- Two of these lie end to end under a tall pedestal and tie it to the foundation. The second is turned half round.
- Datum: plate centre; +x toward the other plate, whose centre is 802 mm away.
- The pedestal's base covers x −289 and beyond, y ±270. Its M20 screws come at x −189, 47 and 283, y ±235. One 20 mm dowel comes at (−71, −235) and must sit tight here after alignment on site.
- Anchors are M30 with heads 94 mm across and 14 mm thick. Heads must end flush and stay clear of the base.
- Load: a pull on the pedestal lifts one plate with 365 kN, most at its −x end, where a screw sees 75 kN.
- The workshop's mill covers 1,600 × 800 mm.
- Eight a year, indoors.

Eight M30 anchors share the 365 kN, 46 kN each on average. The lift is greatest at the outer end, so four of them stand in a row there at x −340. The other four lie along the sides at y ±345. All heads clear the pedestal's base, by 4 mm at the outer end.

The plate is 30 mm S355, 800 × 820 mm, plasma-cut. The thickness takes a 14 mm deep seat for the flush heads and leaves 16 mm of steel beneath. It also gives 30 mm of depth for the M20 threads. The outermost seats span 786 mm, so the mill reaches them all in one setting.

Anchor holes are 33 mm, for adjustment to the cast-in sleeves. The dowel hole is made on site through the aligned base and reamed to 19.98 mm, so the dowel stays tight here. Top edges are broken and corners rounded to 3 mm.

CAD program (FreeCAD, mm):

```python
"""Pedestal floor plate."""

import FreeCAD as App
import Part
from FreeCAD import Vector

EDGE_BREAK, MOUTH_BREAK = 0.4, 0.5  # x 45 degrees, on the cut edges and the mouths of holes that a hand meets
PLATE_CORNER_R = 3  # of floor plates and bases
FLOOR_T = 30
ANCHOR_D, ANCHOR_HEAD_D, ANCHOR_HEAD_T = 30, 94, 14
FOOT_DOWEL_D = 20
PEDESTAL_FLOOR = (800, 820)
PEDESTAL_ANCHORS = [(x, y) for x in (-340, -45, 250) for y in (-345, 345)] + [(-340, -115), (-340, 115)]
PEDESTAL_SCREWS = [(x, y) for x in (-590, -354, -118, 118, 354, 590) for y in (-235, 235)]
PEDESTAL_DOWELS = [(-472, -235), (472, 235)]


def drill(part, spots, d, depth):
    """Flat-bottomed or through holes, down from the upper face."""
    return part.cut([Part.makeCylinder(d / 2, depth, Vector(x, y, FLOOR_T - depth)) for x, y in spots])


def dressed_plate(length, width, thickness):
    """A plate with its edges broken; one that lies on a floor or floor plate has round corners, and keeps its lower edges square."""
    plate = Part.makeBox(length, width, thickness, Vector(-length / 2, -width / 2, 0))
    corners = [e for e in plate.Edges if abs(e.CenterOfMass.z - thickness / 2) < 0.01]
    plate = plate.makeFillet(PLATE_CORNER_R, corners)
    upper = [e for e in plate.Edges if e.CenterOfMass.z > thickness - 0.01]
    return plate.makeChamfer(EDGE_BREAK, upper)


def anchor_holes(part, spots):
    mouth_r = (ANCHOR_HEAD_D + 2) / 2
    part = part.cut([Part.makeCone(mouth_r, mouth_r + MOUTH_BREAK, MOUTH_BREAK, Vector(x, y, FLOOR_T - MOUTH_BREAK))
                     for x, y in spots])
    part = drill(part, spots, 2 * mouth_r, ANCHOR_HEAD_T)
    return drill(part, spots, ANCHOR_D + 3, FLOOR_T)


def floor_threads(part, spots, size):
    return drill(part, spots, size, FLOOR_T)


def foot_dowels(part, spots, thickness, play):
    """Drilled and reamed through base and floor plate together, on site, once the foot is aligned; tight in the floor plate."""
    return drill(part, spots, FOOT_DOWEL_D + play, thickness)


def on_pedestal_floor(spots):
    return [(x + PEDESTAL_FLOOR[0] / 2 + 1, y) for x, y in spots if x < 0]


plate = dressed_plate(*PEDESTAL_FLOOR, FLOOR_T)
plate = anchor_holes(plate, PEDESTAL_ANCHORS)
plate = floor_threads(plate, on_pedestal_floor(PEDESTAL_SCREWS), 20)
plate = foot_dowels(plate, on_pedestal_floor(PEDESTAL_DOWELS), FLOOR_T, -0.02)

result = plate
Part.show(result)
```
